Please design the terminal that brings high voltage out of an ionizing bar's generator.

Measure from the axis of its 2.3 mm hole in the generator's circuit board, and from the board's underside. The board is 1 mm thick and lies 2.5 mm above the case's floor. The case's end wall stands 4.4 to 6.0 mm from the axis. It has a 2.2 mm hole, parallel to the board and centred 9.8 mm up. Behind that hole an insulating tube of 6 mm bore runs out to 28 mm. In the tube, a cable socket for a 2 mm round pin plugs on.

The board, carrying the terminal, is lowered 9.5 mm short of its place and slid toward the wall. A drop of epoxy seals the terminal in the wall's hole before more epoxy fills the case.

Expect about 8.6 kV, from a supply of 8 W at most. Surroundings are 0 to 40 °C. We need 3,000 a year.

The terminal has to turn a right angle between a board hole and a wall hole, and end as a 2 mm plug. One bent brass wire, 2 mm thick, does both, tinned for soldering. The socket sets the diameter; the current is at most 8 W / 8.6 kV = 0.9 mA.

- **Bend:** the centreline radius is 3 mm, which leaves one wire diameter on the inside. The curve ends 1.4 mm before the wall, so only straight wire enters the hole.
- **Reach:** the tip lies 13 mm from the leg's axis. With the board 9.5 mm back, anything beyond 13.9 mm would hit the wall on the way down. This gives the socket 7 mm of pin and keeps the tip 15 mm inside the tube's mouth.
- **Foot:** it passes the board by 1.2 mm for solder and stays 1.3 mm above the case's floor.
- **Ends:** 0.3 mm chamfers lead the wire into both holes and the socket.

CAD program (OpenSCAD, mm):

```openscad
// Output pin. x = 0 on the leg that is soldered into the board;
// the board's underside lies at z = GENERATOR_Z, not at z = 0.

$fn = 96;

PLAY = 0.3;
PIN_D = 2;
OUTPUT_X = 144;
OUTPUT_Z = 57.3;
OUTPUT_R = 3;
OUTPUT_TIP = 157;
GENERATOR_Z = 47.5;
LEAD_TAIL = 1.2;

eps = 0.01;
foot = GENERATOR_Z - LEAD_TAIL;

// Straight length of wire along +z, chamfered at its free end on z = 0.
module leg(length) {
    r = PIN_D / 2;
    rotate_extrude()
        polygon([[0, 0], [r - PLAY, 0], [r, PLAY], [r, length], [0, length]]);
}

module bend() {
    rotate([90, 0, 0])
        rotate([0, 0, 90])
            rotate_extrude(angle = 90)
                translate([OUTPUT_R, 0])
                    circle(d = PIN_D);
}

module pin() {
    union() {
        translate([0, 0, foot])
            leg(OUTPUT_Z - OUTPUT_R - foot + eps);
        translate([OUTPUT_R, 0, OUTPUT_Z - OUTPUT_R])
            bend();
        translate([OUTPUT_TIP - OUTPUT_X, 0, OUTPUT_Z])
            rotate([0, -90, 0])
                leg(OUTPUT_TIP - OUTPUT_X - OUTPUT_R + eps);
    }
}

pin();
```
